The screw drive of a powered leg prosthesis swings on a pivot at each end, and each pivot needs a bearing on both sides.

On one side of one pivot, the datum is the side face of the swinging part. It has a reamed 12 mm bore, with at least 5.5 mm of depth before other features begin. A hardened, ground pin of 7.94 mm runs in it. Facing it, 1.5 mm away, is the wall of the fixed fork. The bearing must also take the side rub there and leave about 0.1 mm of play. At the pivot that rocks through 7 degrees, the pin reaches only 6.5 mm in from that wall, and its last 0.5 mm is a lead-in.

Load is up to 1.5 kN radially, with slow rocking through 7 degrees at one pivot and 103 degrees at the other. Lithium grease, indoors. The swinging part is slid into its fork with the bearings already fitted, so they must not catch on the edge. Eight a year.

Slow rocking under load with grease suits phosphor bronze on a hardened pin, and a needle bearing would not take the side rub. The bush is turned from bar in one piece with its flange.

The wall is 2 mm. Outside, it is 0.05 mm over the 12 mm bore for a press fit. That closes the 8 mm bore by about 0.03 mm and leaves 0.03 mm of clearance on the pin. The sleeve is 5 mm long, inside the 5.5 mm available. With the flange, and less the lead-ins of the bore, it can bear over 5.8 mm. The lead-in of the shorter pin leaves 5.6 mm of that, so 1.5 kN gives about 33 MPa.

The flange is 1.4 mm thick, which leaves the 0.1 mm of side play, and 16 mm across, so side rub is spread over bronze. Its outer edge has a 0.5 mm chamfer that guides the part into the fork. A similar chamfer on the sleeve's far end starts the press fit.

The part in FreeCAD (millimetres):

```python
"""Pivot bush."""

import FreeCAD as App
import Part
from FreeCAD import Vector

PRESS = 0.05
EDGE = 0.5  # edge break and lead-in
PIN_D = 8
BUSH_WALL, BUSH_FLANGE_T = 2, 1.4
PIVOT_BUSH_L = 5
PIVOT_BUSH_FLANGE = 16


def half_section(points):
    """A turned outline, (radius, z), ready to revolve about z."""
    outline = [Vector(r, 0, z) for r, z in points]
    return Part.Face(Part.makePolygon(outline + outline[:1]))


def bush_section(bore, length, flange):
    r, outer, lead = bore / 2, bore / 2 + BUSH_WALL + PRESS / 2, 0.3
    return [(r + lead, -BUSH_FLANGE_T),
            (flange / 2 - EDGE, -BUSH_FLANGE_T), (flange / 2, EDGE - BUSH_FLANGE_T),  # leads the flange into its fork
            (flange / 2, 0), (outer, 0), (outer, length - EDGE), (outer - EDGE, length),
            (r + lead, length), (r, length - lead), (r, lead - BUSH_FLANGE_T)]


section = half_section(bush_section(PIN_D, PIVOT_BUSH_L, PIVOT_BUSH_FLANGE))

result = section.revolve(Vector(0, 0, 0), Vector(0, 0, 1), 360)
Part.show(result)
```
